Four of these hold the rear cover of a robot's torso off its steel spine.

- Datum: the rear face of a 19 mm square tube post.
- The inside of the cover, 3 mm ABS, lies 129.5 mm behind it.
- Post and cover each have a 5.5 mm hole on the pillar's axis. The post's can be reached from the front, the cover's from outside.
- The cover comes off for service while the pillars stay in place.
- Load: 50 N along the axis when someone hits the stop button on the cover, and 20 N down at the cover's end.
- A cable passes 8 mm from the axis.
- Environment: indoors, dry.
- Quantity: 200 a year.

Two screws that work independently, one for the post and one for the cover, call for a rod tapped at both ends. The pillar then stays on the post when the cover is off, provided that the post's screw is set in medium threadlocker and the cover's goes in dry: the bar is round, and the cover's screw could otherwise turn it off the post.

It is 12.7 mm bright aluminium bar, faced to 129.5 mm, so its diameter needs no turning. The radius of 6.35 mm leaves the cable free. The end faces are wide enough to stand square on the post and to spread the load on the ABS.

The downward load gives 20 x 129.5 = 2.6 N m at the post; over 201 mm3 that is 13 MPa. The 50 N along the axis hardly matters in a bar this short.

Both ends have M5 threads 14 mm deep, which gives steel screws a long hold in aluminium that is opened for service. Chamfers of 0.5 mm take off the sharp edges. Both ends are alike, so it fits either way round.

The model, in build123d:

```python
"""Back pillar."""

import math
from build123d import *

WALL = 3
BACK_Y = 126  # flat of the torso's back
SPACER_THREAD = 14
TUBE = 19.05
SPINE_Y = -16
PILLAR_D = 12.7
PILLAR_L = BACK_Y - WALL - SPINE_Y - TUBE / 2
LEAD_IN = 0.5
LOW = (Align.CENTER, Align.CENTER, Align.MIN)


def outline(points, plane=Plane.XY):
    """A face inside straight lines through the points."""
    return plane * Face(Wire.make_polygon([(*p, 0) for p in points]))


def half_section(points):
    """The section of a turned piece, from (diameter, z) points."""
    return outline([(d / 2, z) for d, z in points], Plane.XZ)


def bore(place, diameter, depth, start=0.0):
    """A round cutter that goes into the work along the place's -Z."""
    return Solid.make_cylinder(diameter / 2, depth + start, Plane((0, 0, -depth))).moved(place)


def drilled(place, diameter, depth):
    """A blind hole that ends in the drill's point."""
    point = diameter / 2 * math.tan(math.radians(31))
    return Solid.revolve(half_section([(0, 0), (diameter, 0), (diameter, -depth), (0, -depth - point)]), 360, Axis.Z).moved(place)


PITCH = {3: 0.5, 4: 0.7, 5: 0.8, 6: 1}
TAP_DRILL = {3: 2.5, 4: 3.3, 5: 4.2, 6: 5}


def tapped(place, size, depth):
    """A blind thread, and the core hole that runs on under it."""
    return bore(place, size, depth).fuse(drilled(place, TAP_DRILL[size], depth + 3 * PITCH[size]))


diameter = PILLAR_D
length = PILLAR_L
size = 5
depth = SPACER_THREAD

with BuildPart() as part:
    Cylinder(diameter / 2, length, align=LOW)
    chamfer(edges().filter_by(GeomType.CIRCLE), LEAD_IN)
    add([tapped(Pos(0, 0, length), size, depth), tapped(Rot(180, 0, 0), size, depth)], mode=Mode.SUBTRACT)

result = part.part
```
